Wanted: a square rail that keeps boxes on the top shelf of a rotating rack. Two are used, one above the other, which makes 40,000 a year.

- Four upright posts of 4 mm wire carry it, one at the middle of each side. Their inner faces are 115 mm from the rack's axis.
- The shelf, 220 mm square with 20 mm corner radii, is lowered through the finished guard during assembly.
- A hand may press 30 N straight down on any corner, about 110 mm from the nearest two posts.
- Customers, children among them, run their hands along it.
- Indoors, wiped with a damp cloth.

The posts and the shelf leave only 5 mm on each side, between 110 and 115 mm from the axis. Wire of 4 mm fills that with 1 mm of clearance to the shelf: 230 mm outside, 222 mm inside.

The corner load settles that the wire cannot be much thinner. Each side takes 15 N over 110 mm, or 1650 N mm at the post. In 4 mm wire that is at most 263 MPa, under the 355 MPa yield of S355. In 3 mm wire it would be about 620.

A CNC wire bender makes all four corners with one 10 mm centre-line radius. The ends meet at the middle of one side, 0.2 mm apart, so a post covers the joint. They are fused there by TIG, which uses up no length and keeps the opening true. Powder coating comes after welding and covers the seam.

The part in CadQuery (millimetres):

```python
"""Guard ring."""

import cadquery as cq

GUARD = 230
GUARD_WIRE = 4
GUARD_BEND = 10
SEAM = 0.2  # a ring's ends lie behind a post and are TIG fused there, which uses up no length


def ring_path():
    a = (GUARD - GUARD_WIRE) / 2
    r = GUARD_BEND
    return (
        cq.Workplane("XY")
        .moveTo(a, SEAM / 2)
        .lineTo(a, a - r)
        .tangentArcPoint((-r, r))
        .lineTo(-a + r, a)
        .tangentArcPoint((-r, -r))
        .lineTo(-a, -a + r)
        .tangentArcPoint((r, -r))
        .lineTo(a - r, -a)
        .tangentArcPoint((r, r))
        .lineTo(a, -SEAM / 2)
        .wire()
    )


path = ring_path()
d = GUARD_WIRE

result = (
    cq.Workplane("ZX", origin=((GUARD - GUARD_WIRE) / 2, SEAM / 2, 0))
    .circle(d / 2)
    .sweep(path)
)
```
